Please design the floor of the drive bay on a driverless reach truck; 150 a year. Datum: steering axis, x towards the forks. The underside is 118 mm above the floor.

- Bulkhead, x 150 to 175, and two lengthwise cheeks, y ±230 to ±255, are welded on top. The bulkhead stands on the pan from y ±215 to ±520 and is open between, for the wheel. Two 10 mm sills, y ±520 to ±664, carry the plate on from x 175 and are welded to its edge there. A 75 mm high skirt stands along the front.
- The steered wheel (343 × 125) sweeps a 175 mm radius at this height. For service it slides 120 mm towards −y and drops out.
- The bumper's centre line runs along y ±699, round 120 mm corners and, after a 60 mm straight at each, a 2,100 mm nose arc whose tip is at x −250. Stay inside it. Its carrier fits underneath with M8 screws at (−172, ±330) and (−15, ±647).
- Anti-tip feet, 78 mm in diameter, hang on M16 bolts at (89, ±560), each taking 10 kN briefly.
- Scanner brackets use M6 at (−15, ±545) and (−39, ±521).

The pan closes the bay's underside and carries bumper, feet and scanners, so it is one flat S355 plate, 10 mm thick, welded to its neighbours. That thickness holds the M8 and M6 threads directly, with no nuts underneath. Under a 78 mm foot, 10 kN gives only 4 MPa of punching shear; bending there is still to be checked.

Its edge follows the bumper's centre line 35 mm further in. A 384 mm round well leaves 17 mm round the turning wheel. On the −y side the well widens into a rectangle reaching x −176 and y −190. The withdrawn wheel reaches −171.5 and −182.5, so it drops through. The opening runs out through the edge at x 175.

In front of the well only 23 mm of plate remains. The skirt welded above stiffens that strip. The outline is cut in one pass, and the threaded holes are drilled and tapped in a jig.

CAD program (CadQuery, mm):

```python
"""Floor pan."""

import math
import cadquery as cq

SIDES = (-1, 1)  # near, far
CLEAR = {3: 3.4, 4: 4.5, 5: 5.5, 6: 6.6, 8: 9, 10: 11, 12: 13.5, 16: 17.5, 20: 22}  # ISO 273
WIDTH = 1438
PAN_T = 10
WHEEL_WELL_D = 384
WHEEL_WAY = (176, 190)  # the well is wider on the near side, so that the wheel comes off its hub and drops out of the jacked truck
BULKHEAD_X = 150
BULKHEAD_T = 25
BAY_X = BULKHEAD_X + BULKHEAD_T
BUMPER_D = 40
BUMPER_R = 2100
BUMPER_CORNER_R = 120
BUMPER_NOSE = -250
BUMPER_Y, BUMPER_CENTRE = (WIDTH - BUMPER_D) / 2, BUMPER_NOSE + BUMPER_R
BENDER_GRIP = 60  # straight between the bumper's corner and its nose arc
BUMPER_SWEEP = math.degrees(math.asin((BUMPER_Y - BUMPER_CORNER_R) / math.hypot(BUMPER_R - BUMPER_CORNER_R, BENDER_GRIP)) - math.atan2(BENDER_GRIP, BUMPER_R - BUMPER_CORNER_R))
PAN_INSET = 35
NOSE_SCREWS = [(-172, -330), (-172, 330), (-15, -647), (-15, 647)]
FOOT_AT = (89, 560)
SCANNER_AT = (-68, 574)
SCANNER_TURN = 45
SCANNER_HALF = 30


def sin(a):
    return math.sin(math.radians(a))


def cos(a):
    return math.cos(math.radians(a))


def over(places, points, z=0):
    """A pattern on each of the places."""
    return [place * cq.Location((*p, z)) for place in places for p in points]


SCANNER_HEELS = [
    cq.Location((SCANNER_AT[0], s * SCANNER_AT[1], 0), (0, 0, 1), 90 - s * (90 - SCANNER_TURN)) * cq.Location((0, -SCANNER_HALF, 0))
    for s in SIDES
]
SCANNER_FOOT = [q.toTuple()[0][:2] for q in over(SCANNER_HEELS, [(17 * u, -28) for u in SIDES])]


def pan_outline():
    """The pan's outline, set in from the bumper's centre line round the drive end."""
    y = BUMPER_Y - PAN_INSET
    corner_r, nose_r = BUMPER_CORNER_R - PAN_INSET, BUMPER_R - PAN_INSET
    corner_x = BUMPER_CENTRE - (BUMPER_R - BUMPER_CORNER_R) * cos(BUMPER_SWEEP) + BENDER_GRIP * sin(BUMPER_SWEEP)
    corner_y = BUMPER_Y - BUMPER_CORNER_R

    def on_corner(a, side):
        return corner_x + corner_r * cos(a), side * (corner_y + corner_r * sin(a))

    end, middle = 180 - BUMPER_SWEEP, 135 - BUMPER_SWEEP / 2
    nose_x, nose_y = BUMPER_CENTRE - nose_r * cos(BUMPER_SWEEP), nose_r * sin(BUMPER_SWEEP)
    return (
        cq.Workplane("XY")
        .moveTo(BAY_X, y)
        .lineTo(corner_x, y)
        .threePointArc(on_corner(middle, 1), on_corner(end, 1))
        .lineTo(nose_x, nose_y)
        .threePointArc((BUMPER_NOSE + PAN_INSET, 0), (nose_x, -nose_y))
        .lineTo(*on_corner(end, -1))
        .threePointArc(on_corner(middle, -1), (corner_x, -y))
        .lineTo(BAY_X, -y)
        .close()
    )


def make_floor_pan():
    well = cq.Workplane("XY").circle(WHEEL_WELL_D / 2).extrude(PAN_T)
    wheel_way = (
        cq.Workplane("XY", origin=(-WHEEL_WAY[0], -WHEEL_WAY[1], 0))
        .box(BAY_X + 30 + WHEEL_WAY[0], WHEEL_WAY[1], PAN_T, centered=False)
        .edges("|Z")
        .fillet(20)
    )
    return (
        pan_outline()
        .extrude(PAN_T)
        .cut(well)
        .cut(wheel_way)
        .faces(">Z")
        .workplane(origin=(0, 0, PAN_T))
        .pushPoints(NOSE_SCREWS)
        .hole(8)
        .pushPoints([(FOOT_AT[0], s * FOOT_AT[1]) for s in SIDES])
        .hole(CLEAR[16])
        .pushPoints(SCANNER_FOOT)
        .hole(6)
    )


result = make_floor_pan()
```
